- Cylinder of a hand air pump that pressurises a blowlamp's tank.
- Datum: its open top end, measuring down the axis.
- A collar bored 19.1 mm is soldered round the outside and holds the pump in the tank.
- A hand-tightened cap screws on the outside, from 1.5 to 5 mm down; its thread will be cut to suit.
- The plunger has a 58 mm stroke and reaches 89.5 mm down at its lowest. Its leather cup will be moulded 0.4 mm larger than the bore.
- A valve foot plugs the lowest 4 mm, made to suit the bore. Leave about 4 to 5 mm between plunger and plug: more wastes air.
- Delivery: at least 11 mL swept per stroke.
- Pressure inside: up to about 6 bar. Hand push: 100 N.
- Its lower 40 mm sit inside the tank, in paraffin and its vapour; the rest is in the weather. Yearly quantity 20,000.

Eleven millilitres over 58 mm needs a bore of at least 15.6 mm, and the collar fixes the outside at 19 mm. Between them the cap's thread decides. I take drawn C260 brass tube, 19 × 1.2 mm, with a 16.6 mm bore: 216 mm² × 58 mm gives 12.6 mL.

The thread is M19 × 0.5, cut 6 mm long. It is 0.31 mm deep and leaves 0.89 mm of wall under its root. A 17 mm bore would leave only 0.69 mm, easily dented by a dropped lamp. Pressure hardly matters: 0.6 × 8.3/1.2 is about 4 MPa.

Length is 89.5 mm of plunger reach, 4.5 mm of gap and 4 mm of plug: 98 mm. Drawn tube already has the smooth bore that leather needs, so I only saw, chamfer, thread and polish it. A 0.3 mm chamfer opens the mouth to 17.2 mm, which lets the 17 mm leather lip enter without being cut.

The part in CadQuery (millimetres):

```python
"""Barrel, standing on its lower end at z = 0; the open top end, from which the brief measures down, is at z = 98."""

import cadquery as cq

BARREL_D = 19
BORE = 16.6
BARREL_L = 98
LEAD_IN = 0.3

barrel = (
    cq.Workplane("XY")
    .circle(BARREL_D / 2)
    .circle(BORE / 2)
    .extrude(BARREL_L)
    .faces(">Z")
    .edges()
    .chamfer(LEAD_IN)
)

result = barrel
```
